This frame is the middle storey of a robot head and carries eyes, lids and their servos. All places are from the midpoint between the eyes (x left, y back, z up). It rests on four Ø7 posts with M3 threads at (±24.5, 31) and (±10.5, 96), whose ends enter its underside at z = -26 by 1.2 mm, and carries the next frame in the same way at z = 29, (±14.5, 31.5) and (±14.5, 109). A skull cover screws on from the front at (0, -8, -17). The lids' Ø3 axle runs along x through the datum, and their outer pins, in line with it, can be held from x = ±49.4 outward. Four lid servos, 23 × 12, have horn faces at x = ±31 and shafts at y = 48, z = 5 and -9. The eye-pitch servo's is at x = -39, y = 81, z = 0. Links pull up to 52 N. A circuit board with 70 × 54 holes stands behind, at y = 118, centred on z = 10. Looking up, the middle of the eyes' tie bar dips to z = -25 within x = ±16, y = 10 to 34. 100 a year.

So many interfaces in different planes, a hundred times a year, call for one print in tough resin. A 3 mm floor joins two upright walls, 4.5 mm thick. Their outer faces stand 18 mm from the middle, since a servo's horn face is 13 mm above the seat of its tabs. Each servo window is 4.5 mm wider to one side: the servo enters there with its lead, then slides home.

The front of the floor is open for the tie bar, and a 4 mm high rib along the opening's front and sides restores stiffness. A post in the middle holds the axle in an open slot, so the eyes can be built aside and lowered in. A cap, screwed to the post's top at y = -4.5, then clamps the axle down. The outer pins' bores are reamed to 3.02 mm in line with that slot, and the pins are bonded in.

Prints scatter by about 0.4 mm over these distances. Of the four floor sockets one therefore locates at Ø7.1, the diagonal one is a slot, and two are free at Ø7.8. Posts with bonded M3 inserts carry the next frame and the skull.

CAD program (FreeCAD, mm):

```python
"""Eye base. The origin lies 68 mm behind the brief's datum, the midpoint between the eyes; the axes point the same ways."""

import math
import FreeCAD as App
import Part
from FreeCAD import Vector

UP, DOWN, FRONT, BACK = Vector(0, 0, 1), Vector(0, 0, -1), Vector(0, -1, 0), Vector(0, 1, 0)
MICRO_SERVO = dict(ends=(-6, 17), width=12, bottom=-17, tabs=(-10.5, 21.5), tab_t=2, holes=[(-8.5, 0), (19.5, 0)], horn_face=13, relief=(1.2, 3.6))  # micro size, holes 28 apart
SERVO_PLAY = 0.2
SERVO_WALL = 4.5
SIDESTEP = 4.5  # a micro servo enters its window so far aside, where a notch passes its lead clear of the screw hole, and then slides home
LEAD_ROOM = 4.4  # that notch runs on so far past the tip of the strain relief
LEAD_IN = 0.3
AXLE_D = 3
AXLE_BORE = 3.02
HUB_D = 7
INSERT, POST_SPIGOT, POST_PAD, SEAT_PLAY = (4, 4), 1.2, 10, 0.1  # where frames and covers meet: a bonded M3 insert in a post, whose end locates the next piece
POST_ROOM = 0.8
M3_FREE, M3_HEAD_FREE = 3 + POST_ROOM, 5.7 + POST_ROOM  # round the shank and the head of such a screw, ISO 7380
SMALL_PILOT = 1.9
M3_CLEAR = 3.4
DECK_T = 3
EYE_Y = -68
NOSE_SCREW = (0, -76, -17)  # where the skull meets the frame
EYE_FLOOR = -26
BROW_FLOOR = 29
EYE_BASE_SCREWS = [(s * x, y) for x, y in ((24.5, -37), (10.5, 28)) for s in (1, -1)]
BROW_BASE_SCREWS, POST_FOOT = [(s * x, y) for x, y in ((14.5, -36.5), (14.5, 41)) for s in (1, -1)], 18
INNER_PLANE, OUTER_PLANE = 31, 39  # faces of the horns, from the middle
EYE_AXIS = (EYE_Y, 0)
EYE_POST = 4.1
LID_ARM = (49.4, 52.2)
POST_PLAN = (-76, -64.5)
POST_TOP = 2.5
CAP_SCREW = -72.5
LID_BEAM, LID_BEAM_Z = [(13.5, -31.5), (13.5, -34), (16.5, -36), (16.5, -40), (20, -40), (23, -46), (45, -46), (LID_ARM[0], -52), (LID_ARM[1], -52), (LID_ARM[1], -38), (46, -31.5)], (-3, 3)
FLOOR_WINDOW, FLOOR_RIB = (16.5, -59, -33), 4  # half width, front and back of the room for the tie bar at full look-up
OUTER_HUB_D = 6
SERVO_BOARD_AT = (50, 10)
SERVO_HOLES = (70, 54)


def level(x, y, z=0):
    """The place at a point, with its own z up."""
    return App.Placement(Vector(x, y, z), App.Rotation())


def facing(at, way, along=None):
    """The place at a point, with its own z along `way`."""
    if along is None:
        turn = App.Rotation(UP, way)
    else:
        turn = App.Rotation(along, way.cross(along), way, "ZXY")
    return App.Placement(Vector(*at), turn)


def both(points):
    """A half outline and its mirror image."""
    return [*points, *((-x, y) for x, y in reversed(points) if x)]


def corners(size):
    return [(s * size[0] / 2, t * size[1] / 2) for s in (1, -1) for t in (1, -1)]


def block(x, y, z, at=App.Placement()):
    box = Part.makeBox(abs(x[1] - x[0]), abs(y[1] - y[0]), abs(z[1] - z[0]), Vector(min(x), min(y), min(z)))
    return box.transformed(at.toMatrix())


def boss(places, diameter, z):
    """A cylinder along each place's own z."""
    cylinder = Part.makeCylinder(diameter / 2, abs(z[1] - z[0]), Vector(0, 0, min(z)))
    return [cylinder.transformed(p.toMatrix()) for p in places]


def across(point, side=1):
    """The place of an axis through (y, z) across the head; its own z is the distance from the middle."""
    return facing((0, *point), Vector(side, 0, 0))


def pivot_bore(place, z, diameter):
    """The bore for a pin in a printed hub between two z, with a lead-in at each end."""
    low, high, r = min(z), max(z), diameter / 2
    parts = [
        Part.makeCone(r + LEAD_IN, r, LEAD_IN, Vector(0, 0, low)),
        Part.makeCylinder(r, high - low - 2 * LEAD_IN, Vector(0, 0, low + LEAD_IN)),
        Part.makeCone(r, r + LEAD_IN, LEAD_IN, Vector(0, 0, high - LEAD_IN)),
    ]
    return [p.transformed(place.toMatrix()) for p in parts]


def insert_seat(places):
    """For a bonded insert, with room for the screw's tip under it."""
    return boss(places, INSERT[0] + SEAT_PLAY, (-INSERT[1], 0)) + boss(places, M3_CLEAR, (-INSERT[1] - 2, 0))


def post_end(places):
    """The chamfered end of a post, which enters the next piece and holds an insert."""
    r = HUB_D / 2
    tip = Part.makeCone(r, r - LEAD_IN, LEAD_IN, Vector(0, 0, POST_SPIGOT - LEAD_IN))
    return boss(places, HUB_D, (0, POST_SPIGOT - LEAD_IN)) + [tip.transformed(p.toMatrix()) for p in places]


def slot(length, width, z=0):
    """The outline of a slot along x, with its overall length."""
    r, c = width / 2, (length - width) / 2
    return Part.Wire([
        Part.LineSegment(Vector(-c, -r, z), Vector(c, -r, z)).toShape(),
        Part.Arc(Vector(c, -r, z), Vector(c + r, 0, z), Vector(c, r, z)).toShape(),
        Part.LineSegment(Vector(c, r, z), Vector(-c, r, z)).toShape(),
        Part.Arc(Vector(-c, r, z), Vector(-c - r, 0, z), Vector(-c, -r, z)).toShape(),
    ])


def post_sockets(places):
    """Lead-ins, sockets and screw holes of a piece that sits on the ends of posts. The first locates it, the last is a slot that points at the first and clocks it, and those between stand free."""
    first, last, mouth = places[0], places[-1], HUB_D + 2 * LEAD_IN
    clocked = App.Placement(last.Base, App.Rotation(Vector(1, 0, 0), first.Base - last.Base))
    holes = []
    for close, free, height, taper in (
        (mouth + SEAT_PLAY, mouth + POST_ROOM, LEAD_IN, LEAD_IN),
        (HUB_D + SEAT_PLAY, HUB_D + POST_ROOM, POST_SPIGOT, 0),
        (M3_CLEAR, M3_FREE, POST_SPIGOT + DECK_T, 0),
    ):
        for place in places[:-1]:
            r = (close if place is first else free) / 2
            hole = Part.makeCone(r, r - taper, height) if taper else Part.makeCylinder(r, height)
            holes.append(hole.transformed(place.toMatrix()))
        if taper:
            hole = Part.makeLoft([slot(free, close), slot(free - 2 * taper, close - 2 * taper, height)], True, True)
        else:
            hole = Part.Face(slot(free, close)).extrude(Vector(0, 0, height))
        holes.append(hole.transformed(clocked.toMatrix()))
    return holes


def slab(plan, z):
    """A level plate of that outline."""
    outline = Part.makePolygon([Vector(x, y, z[0]) for x, y in [*plan, plan[0]]])
    return Part.Face(outline).extrude(Vector(0, 0, z[1] - z[0]))


def sidestep(place, way):
    """How far along its own y a servo stands aside as it enters."""
    return math.copysign(SIDESTEP, place.Rotation.multVec(Vector(0, 1, 0)).dot(way))


def widened(half, aside):
    return min(aside, 0) - half, max(aside, 0) + half


def servo_room(bar, side, depth=(-SERVO_WALL - 1, 0)):
    """Room for the case and the tabs, the notch that passes its lead, and the holes for its screws."""
    shaft, case, face, entry = bar
    kind = MICRO_SERVO
    place = facing((side * (face - kind["horn_face"]), *shaft), Vector(side, 0, 0), case)
    aside = sidestep(place, entry)
    ends, tabs, (length, relief) = kind["ends"], kind["tabs"], kind["relief"]
    width, half = widened(kind["width"] / 2 + SERVO_PLAY, aside), relief / 2 + SERVO_PLAY
    return [
        block((ends[0] - SERVO_PLAY, ends[1] + SERVO_PLAY), width, (kind["bottom"] - SERVO_PLAY, kind["horn_face"]), place),
        block((tabs[0] - SERVO_PLAY, tabs[1] + SERVO_PLAY), width, (0, kind["tab_t"]), place),
        block((ends[0] - length - LEAD_ROOM, ends[0]), (aside - half, aside + half), (kind["bottom"], kind["horn_face"]), place),
        *boss([place * level(*p) for p in kind["holes"]], SMALL_PILOT, depth),
    ]


# Each servo's shaft (y, z), the way its case points, x of the horn's face, and the side on which the servo enters its window.
EYE_PITCH_BAR = ((13, 0), UP, OUTER_PLANE, BACK)
UPPER_LID_BAR = ((-20, 5), BACK, INNER_PLANE, UP)
LOWER_LID_BAR = ((-20, -9), BACK, INNER_PLANE, DOWN)
NOSE_POST = facing(NOSE_SCREW, FRONT)
EYE_BASE_POSTS, BROW_BASE_POSTS = [level(*p, EYE_FLOOR) for p in EYE_BASE_SCREWS], [level(*p, BROW_FLOOR) for p in BROW_BASE_SCREWS]
SERVO_BOARD_PLACE = facing((0, *SERVO_BOARD_AT), BACK, Vector(-1, 0, 0))


def span(side, a, b):
    return side * a, side * b


floor, wall = (EYE_FLOOR, EYE_FLOOR + DECK_T), INNER_PLANE - MICRO_SERVO["horn_face"]
board = [SERVO_BOARD_PLACE * level(*p) for p in corners(SERVO_HOLES)]
rear, (half, front, back), pitch = BROW_BASE_SCREWS[-1][1], FLOOR_WINDOW, EYE_PITCH_BAR[0][0]
bow = [(5, POST_PLAN[0]), (half + SERVO_WALL, front - 4)]

base = slab(both([*bow, (half + SERVO_WALL, -45), (28.5, -41), (28.5, -33), (wall, -29), (wall, rear + 2)]), floor)
base = base.fuse(slab(both([*bow, (half + SERVO_WALL, back)]), (floor[1], floor[1] + FLOOR_RIB))).removeSplitter()
base = base.cut(block((-half, half), (front, back), (EYE_FLOOR, 0)))

added = [block((-EYE_POST, EYE_POST), POST_PLAN, (floor[1], POST_TOP))]
for side in (1, -1):
    added.append(block(span(side, wall - SERVO_WALL, wall), (-34, rear + 2), (floor[1], BROW_FLOOR)))
    # The beam and arm that carry the lids' outer pin.
    added.append(block(span(side, half, half + SERVO_WALL), (LID_BEAM[3][1], LID_BEAM[0][1]), (floor[1], LID_BEAM_Z[0])))
    added.append(slab([(side * x, y) for x, y in LID_BEAM], LID_BEAM_Z))
    arm_half = (OUTER_HUB_D - 0.4) / 2
    added.append(block(span(side, *LID_ARM), (EYE_Y, LID_BEAM[-4][1] + 4), (-arm_half, arm_half)))
    added += boss([across(EYE_AXIS, side)], OUTER_HUB_D, LID_ARM)
added.append(block((-wall, wall), (-32.8, -28), (-7, LID_BEAM_Z[1])))
added.append(block((-OUTER_PLANE + MICRO_SERVO["horn_face"], -wall), (pitch - 8, pitch + 8 + SIDESTEP), (-15, 22.5)))
added += boss([level(*p) for p in BROW_BASE_SCREWS[:2]], HUB_D, (POST_FOOT, BROW_FLOOR))
added += boss([level(*p) for p in BROW_BASE_SCREWS[2:]], HUB_D, (floor[1], BROW_FLOOR))
for z in sorted({round(p.Base.z, 2) for p in board}):
    added.append(block((-SERVO_HOLES[0] / 2, SERVO_HOLES[0] / 2), (rear - 1.5, rear + 2), (z - 3.5, z + 3.5) if z < BROW_FLOOR else (BROW_FLOOR - 6, BROW_FLOOR)))
for place in board:
    added += boss([place], 6, (-5.5 if place.Base.z > BROW_FLOOR else -9, 0))
    if place.Base.z > BROW_FLOOR:
        added.append(block((-3, 3), (BROW_FLOOR - 6 - place.Base.z, 0), (-7.5, -4), place))
base = base.fuse(added).removeSplitter()

removed = []
for side in (1, -1):
    for bar in (UPPER_LID_BAR, LOWER_LID_BAR):
        removed += servo_room(bar, side)
    removed += pivot_bore(across(EYE_AXIS, side), LID_ARM, AXLE_BORE)
removed += servo_room(EYE_PITCH_BAR, -1, depth=(-6, 0))
removed.append(block((0, wall), (6, 34), (-16, 20)))
removed.append(block((-9, 9), (-28, 20), floor))
# the axle's slot, with its lead-in
axle = facing((0, EYE_Y, POST_TOP), Vector(1, 0, 0), UP).toMatrix()
r = AXLE_D / 2 + LEAD_IN
removed.append(Part.Face(slot(2 * POST_TOP + AXLE_D, AXLE_D, -EYE_POST)).extrude(Vector(0, 0, 2 * EYE_POST)).transformed(axle))
removed.append(slab([(r, 0), (0, r), (-r, 0), (0, -r)], (-EYE_POST, EYE_POST)).transformed(axle))
removed += boss([level(0, CAP_SCREW, POST_TOP)], SMALL_PILOT, (-7.5, 0))
base = base.cut(removed)

base = base.fuse(boss(EYE_BASE_POSTS, POST_PAD, (0, POST_SPIGOT + DECK_T))).removeSplitter()
base = base.cut(post_sockets(EYE_BASE_POSTS))
base = base.cut(boss(EYE_BASE_POSTS, M3_HEAD_FREE, (POST_SPIGOT + DECK_T, LID_BEAM_Z[1] - EYE_FLOOR)))

posts = [*BROW_BASE_POSTS, NOSE_POST]
base = base.fuse(post_end(posts)).removeSplitter()
base = base.cut(insert_seat([p * level(0, 0, POST_SPIGOT) for p in posts]))
base = base.cut(boss(board, SMALL_PILOT, (-7, 0)))

result = base.removeSplitter()
Part.show(result)
```
